- Carries the brush roller's motor in a vacuum robot and lets its belt be tensioned at assembly.
- Datum: middle of the motor's mounting face; x points from it into the motor, y forward, z up; the shaft points toward -x.
- Motor, behind the face: Ø35.8 × 50, 170 g, boss Ø13, M3 threads at y = ±12.5.
- Belt: 6 wide, centred on x = -8.5, running to a pulley at y = 42.3, z = -21.3. Its lower run is at z = -12 where y = 3.7, and falls forward at 36°.
- Belt centres must adjust by 0.6 either way. Worst pull on the shaft: 25 N, held for years in part as tension.
- Chassis: two bosses at x = -18, y = -10.8 and -1, tops at z = -15.5, piloted for 2.9 mm screws driven from above.
- Warm, dusty air. 100,000 a year.

Steady belt tension would make a plastic bracket creep and the belt go slack, so this is steel: 1.5 mm galvanised sheet, pierced, blanked and bent once. A single right angle joins the motor's face to the two bosses.

The upright is 34 wide and ends 15 above the shaft, so it is neither wider nor taller than the motor. It has a 13.2 hole that centres the motor's boss, and two 3.2 holes for its screws. The foot turns outward, under the pulley, where a screwdriver reaches both screws from above.

The foot is only 19.2 wide and ends at y = 3.7. There the belt's lower run still clears its top by 2 mm; some 2.8 mm further forward they would touch.

Slots in the foot let the motor slide 0.7 mm each way, which changes the belt's centres by 0.7 × 42.3/47.4 = 0.6. The belt pulls mostly forward, along a line that passes 15.8 from the middle of the foot's section, and so twists the foot: 25 × 15.8/(19.2 × 1.5²/3) = 27 MPa in shear. The downward part of the pull, 25 × 21.3/47.4 = 11.2 N, also bends the sheet flatwise: 11.2 × 8.5/(19.2 × 1.5²/6) = 13 MPa. Together they equal √(13² + 3 × 27²) = 49 MPa in tension, and such sheet yields only at some 140 MPa or more.

The part in build123d (millimetres):

```python
"""Motor bracket."""

from functools import cache
from math import acos, atan2, cos, degrees, dist, radians, sin, sqrt
from build123d import *

DRAFT = 1.0
CLEAR = 3.3
SIDES = (1, -1)  # right, left
ROLLER_Y = 113.5
ROLLER_Z = 21.2
BELT_CENTRES = 47.4
ROLLER_MOTOR_X, ROLLER_MOTOR_Z, BRACKET_THICK, BRACKET_FOOT = -136, 42.5, 1.5, 27
BRACKET_HALF, BRACKET_TOP, BRACKET_TAB, BRACKET_REACH, BRACKET_BEND, ROLLER_MOTOR_HOLES = 17, 15, (-15.5, 3.7), 22.5, 1.5, 25
BRACKET_SLIDE = 0.7  # each way in its slots, to tension the belt


def polar(r, angle, about=(0, 0)):
    return about[0] + r * cos(radians(angle)), about[1] + r * sin(radians(angle))


def bearing_of(a, b):
    return degrees(atan2(b[1] - a[1], b[0] - a[0]))


def both(*places):
    """Each place on the right, and its twin on the left."""
    return [(side * x, *rest) for x, *rest in places for side in SIDES]


ROLLER_MOTOR_Y = ROLLER_Y - sqrt(BELT_CENTRES**2 - (ROLLER_MOTOR_Z - ROLLER_Z) ** 2)
BRACKET_SCREWS = [(-154, ROLLER_MOTOR_Y - 10.8), (-154, ROLLER_MOTOR_Y - 1)]


def disc(d, *places):
    with BuildSketch() as sketch:
        with Locations(*(place[:2] for place in places or [(0, 0)])):
            Circle(d / 2)
    return sketch.sketch


def poly(*corners):
    """A polygon; a third number rounds that corner."""
    with BuildSketch() as sketch:
        with BuildLine():
            Polyline([corner[:2] for corner in corners], close=True)
        make_face()
        for x, y, r in (corner for corner in corners if len(corner) > 2 and corner[2]):
            fillet(sketch.vertices().sort_by_distance((x, y, 0))[0], r)
    return sketch.sketch


def rect(x0, x1, y0, y1, r=0):
    return poly((x0, y0, r), (x1, y0, r), (x1, y1, r), (x0, y1, r))


def hull(*circles):
    """The taut outline round circles (centre, radius), which are listed anticlockwise."""
    pairs = list(zip(circles, circles[1:] + circles[:1]))
    normals = [bearing_of(a, b) - degrees(acos((ra - rb) / dist(a, b))) for (a, ra), (b, rb) in pairs]
    with BuildSketch() as sketch:
        with BuildLine():
            for ((a, ra), (b, rb)), before, normal in zip(pairs, normals[-1:] + normals, normals):
                ThreePointArc(polar(ra, before, a), polar(ra, before + (normal - before) % 360 / 2, a), polar(ra, normal, a))
                Line(polar(ra, normal, a), polar(rb, normal, b))
        make_face()
    return sketch.sketch


def prism(sketch, z0, z1, taper=DRAFT, plane=Plane.XY, back=0):
    """The sketch, true at z0, extruded to z1 and narrowing on the way by taper; back carries it on behind z0."""
    way, solids = (1 if z1 > z0 else -1), []
    neutral = Plane(plane.origin + plane.z_dir * z0, z_dir=plane.z_dir * way)
    for face in sketch.faces():
        with BuildPart() as body:
            extrude(plane.offset(z0 - way * back) * face, abs(z1 - z0) + back, dir=neutral.z_dir)
            if taper:
                draft([f for f in body.faces() if abs(f.normal_at().dot(plane.z_dir)) < 0.5], neutral, taper)
        solids += body.solids()
    return solids


def pad(*args, **words):
    add(prism(*args, **words))


def pocket(*args, **words):
    add(prism(*args, **words), mode=Mode.SUBTRACT)


def copies(solids, places):
    """The solids, once at each place."""
    solids = solids if isinstance(solids, list) else [solids]
    return [(place if isinstance(place, Location) else Pos(*place)) * solid for place in places for solid in solids]


@cache
def make_motor_bracket():
    """The origin is the middle of the motor's face.."""
    t, r, foot = BRACKET_THICK, BRACKET_BEND, BRACKET_FOOT - ROLLER_MOTOR_Z
    with BuildPart() as part:
        pad(rect(-BRACKET_HALF, BRACKET_HALF, foot + t + r + 1.5, BRACKET_TOP, 1), 0, -t, 0, Plane.YZ)
        pad(poly((0, 0), (0, foot, r + t), (-BRACKET_REACH, foot), (-BRACKET_REACH, foot + t), (-t, foot + t, r), (-t, 0)), -BRACKET_TAB[0], -BRACKET_TAB[1], 0, Plane.XZ)
        pocket(disc(13.2) + disc(3.2, *both((ROLLER_MOTOR_HOLES / 2, 0))), 1, -t - 1, 0, Plane.YZ)
        pocket(Sketch() + copies(hull(((0, -BRACKET_SLIDE), CLEAR / 2), ((0, BRACKET_SLIDE), CLEAR / 2)), [(x - ROLLER_MOTOR_X, y - ROLLER_MOTOR_Y) for x, y in BRACKET_SCREWS]), foot, foot + t, 0)
    return part.part


result = make_motor_bracket()
```
